The gripper's case splits at y = 0, and you have the −y half. z starts at the tool flange.

Between the halves lie: a coupling tongue, 56 wide and 16 thick, z = 20 to 36, which must be held without play; an actuator, 26 wide and 22 thick, z = 44 to 100; and a crosshead whose slide is 9.94 wide, 18 thick and travels between z = 104 and 147.5. The crosshead's two arms, 12 thick, reach to x = ±16 and sweep z = 113.5 to 141.5. Four finger links, 12 thick, swing outward on Ø4 pins at (x, z) = (±28, 128) and (±12, 147). The pins are pressed into the other half and end at y = −12. A lead leaves at z = 70 toward −x, in a boot 7 × 6.8 mm.

Four M4 × 30 screws enter from this side at (±20, 28) and (±30, 100). With one jaw bearing alone, the slide presses on its guides with an estimated 175 N. People may touch it. 120 a year.

All pockets open toward the split or the outside, so two set-ups on the mill are enough. The blank is 6061-T6 flat bar, 80 × 25 mm, sawn 138 mm long; it leaves stock to grip and to mill off, down to 78 mm wide, 20 mm thick and 135 mm long. Afterwards the lid is tumbled and anodised black.

- The tongue's pocket is 7.98 mm deep against half the tongue, 8 mm. The halves clamp the tongue before they meet, and no play is left. The general tolerance, ISO 2768-m, does not ensure that: with ±0.2 mm on both pockets and on the tongue, it could be 0.56 mm loose. So the pocket's depth is limited to 7.98 +0/−0.03 mm after anodising. The same is asked of the other half's designer, and 16 +0.03/−0 mm of the tongue's, which leaves a nip of 0.04 to 0.13 mm in all.
- The rooms for the actuator, the slide and the links have a depth tolerance of +0.2/−0 mm, which is asked of the other half too. With −0.2 mm in both, the actuator's 22 mm would find only 21.7 mm, and would hold the halves off the tongue. Now it finds at least 22.1 mm.
- The crosshead runs in a groove 10 mm wide, 0.03 mm clear on each flank. It takes most of the side force, which spares the actuator's rod.
- The links' room is 6.2 mm deep, 0.2 mm more than half a link, and is open at the sides and end so the fingers can swing out.
- The pins' holes are Ø4.03, a free fit. The lid can then be lifted off while the pins stay in the other half.
- Screw heads sink 4.5 mm into Ø8 counterbores, and the outer edges have 2 mm chamfers for hands.

CAD program (CadQuery, mm):

```python
"""Gripper lid."""

import cadquery as cq

CLEAR = {3: 3.4, 4: 4.5, 5: 5.5, 6: 6.6, 8: 9.0, 10: 11.0, 12: 13.0}
PIN_FREE = 0.03
COUPLING_H = 20
TONGUE, TONGUE_NIP = (56, 16, 16), 0.02  # the body's halves clamp the tongue
GRIP_W = 78
GRIP_T = 40
GRIP_END = 155
LINK_ROOM = 12.4
CRANK_PIVOT = (28, 128)
GUIDE_PIVOT = (12, 147)
LINK_PIN = 4
GRIP_SCREWS = ((-20, 28), (20, 28), (-30, 100), (30, 100))
ACTUATOR = (26, 22, 56)
ACTUATOR_Z = 44
GRIP_LEAD_Z = 70
GRIP_LEAD_WAY = (7, 6)
SLIDE_W = 10
SLIDE_T = 18
SLIDEWAY_END = 151.5

ACROSS = "XZ"  # for the outline and the pockets: u is x, v is z

half = GRIP_W / 2
part = (
    cq.Workplane(ACROSS)
    .polyline([(-half, COUPLING_H), (half, COUPLING_H), (half, GRIP_END - 14),
               (half - 16, GRIP_END), (16 - half, GRIP_END), (-half, GRIP_END - 14)])
    .close()
    .extrude(GRIP_T / 2)
    .edges("|Y").edges(">>Z[1]").fillet(10)
    .edges("|Y").edges(">Z").fillet(8)
    .faces("<Y").edges().chamfer(2)
)

w, top, low = TONGUE[0] / 2 + 0.1, COUPLING_H + TONGUE[2] + 4, ACTUATOR_Z + ACTUATOR[2]
a = ACTUATOR[0] / 2 + 0.05
# Depths from the split: the tongue's room +0/-0.03, those of the actuator, slide and links +0.2/-0
tongue_room = (
    cq.Workplane(ACROSS)
    .polyline([(-w, 0), (w, 0), (w, top), (-w, top)])
    .close()
    .extrude(TONGUE[1] / 2 - TONGUE_NIP)
    .edges("|Y").edges(">Z").fillet(3.5)
)
actuator_room = (
    cq.Workplane(ACROSS)
    .polyline([(-a, ACTUATOR_Z - 0.05), (a, ACTUATOR_Z - 0.05), (a, low + 0.05), (-a, low + 0.05)])
    .close()
    .extrude(ACTUATOR[1] / 2 + 0.05)
    .edges("|Y").fillet(3.5)
)
slide_room = (
    cq.Workplane(ACROSS)
    .polyline([(-SLIDE_W / 2, low - 5), (SLIDE_W / 2, low - 5),
               (SLIDE_W / 2, SLIDEWAY_END), (-SLIDE_W / 2, SLIDEWAY_END)])
    .close()
    .extrude(SLIDE_T / 2 + 0.1)
    .edges("|Y").edges(">Z").fillet(3.5)
)
link_room = (
    cq.Workplane(ACROSS)
    .polyline([(-50, low + 14), (-17, low + 14), (-17, low + 3.5), (17, low + 3.5), (17, low + 14),
               (50, low + 14), (50, 170), (-50, 170)])
    .close()
    .extrude(LINK_ROOM / 2)
    .edges("|Y")
    .edges(cq.selectors.BoxSelector((-18, -GRIP_T, low), (18, GRIP_T, low + 15)))
    .fillet(3.5)
)
lead_way = (
    cq.Workplane(ACROSS)
    .center(-25, GRIP_LEAD_Z)
    .rect(50, GRIP_LEAD_WAY[0])
    .extrude(GRIP_LEAD_WAY[1] / 2)
)
for room in (tongue_room, actuator_room, slide_room, link_room, lead_way):
    part = part.cut(room)

link_pins = (
    cq.Workplane(ACROSS)
    .workplane(offset=LINK_ROOM / 2)
    .pushPoints([(s * x, z) for s in (-1, 1) for x, z in (CRANK_PIVOT, GUIDE_PIVOT)])
    .circle((LINK_PIN + PIN_FREE) / 2)
    .extrude(7)
)
part = part.cut(link_pins)

result = (
    part.copyWorkplane(cq.Workplane(ACROSS, origin=(0, -GRIP_T / 2, 0)))
    .pushPoints(GRIP_SCREWS)
    .cboreHole(CLEAR[4], 8, 4.5)
)
```
